The two legs on one side of the drone stand 134 mm apart, axis to axis, and need a tie low down. From its middle a brace runs across to the other side and stops the legs from spreading.

Connectors are already designed. Those on the legs have 18.1 mm sockets whose floors lie 12 mm from the leg's axis, with an M3 cross bolt 25 mm from that axis. The brace's connector clamps round the middle of this part over 42 mm, with an 18.1 mm bore. In a hard landing the brace pulls there with 0.8 kN, square to the part. Grass, mud and rain; it should be replaceable from workshop stock. 120 a year.

The connectors settle the outside: 18 mm diameter, 110 mm long, with a 3.4 mm cross hole 13 mm from each end. What remains is what lies inside that diameter.

As a beam between the legs it sees 0.8 kN x 134 mm / 4 = 27 N m. Tube with a 2 mm wall has a section modulus of 363 mm³, so the stress is about 75 MPa at the middle, against 276 MPa for 6061-T6. Solid bar would weigh two and a half times as much for strength that isn't needed.

The cross holes weaken the ends, but the moment there has fallen to 10 N m, so even a hole's edge sees only about 100 MPa. The part is sawn from stock tube and drilled, then anodised.

CAD program (build123d, mm):

```python
"""Lower rung, along x from one of its ends, which lies 12 mm from that leg's axis."""

from build123d import *

M3_CLEAR = 3.4
LEG_D = 18
LEG_WALL = 2
LEG_X = 67
TEE_SEAT = 12
TEE_PIN = 25
PIN_HOLE = TEE_PIN - TEE_SEAT
LOWER_RUNG_L = 2 * (LEG_X - TEE_SEAT)
UP = (Align.CENTER, Align.CENTER, Align.MIN)
d = LEG_D
wall = LEG_WALL
length = LOWER_RUNG_L
across = [(x, M3_CLEAR) for x in (PIN_HOLE, LOWER_RUNG_L - PIN_HOLE)]
upright = ()
on_top = ()

with BuildPart() as pipe:
    with BuildSketch(Plane.YZ):
        Circle(d / 2)
        Circle(d / 2 - wall, mode=Mode.SUBTRACT)
    extrude(amount=length)
    for holes, turn, align in ((across, 90, Align.CENTER), (upright, 0, Align.CENTER), (on_top, 0, UP)):
        for x, hole_d in holes:
            with Locations((x, 0, 0)):
                Cylinder(hole_d / 2, 2 * d, rotation=(turn, 0, 0), align=align, mode=Mode.SUBTRACT)

result = pipe.part
```
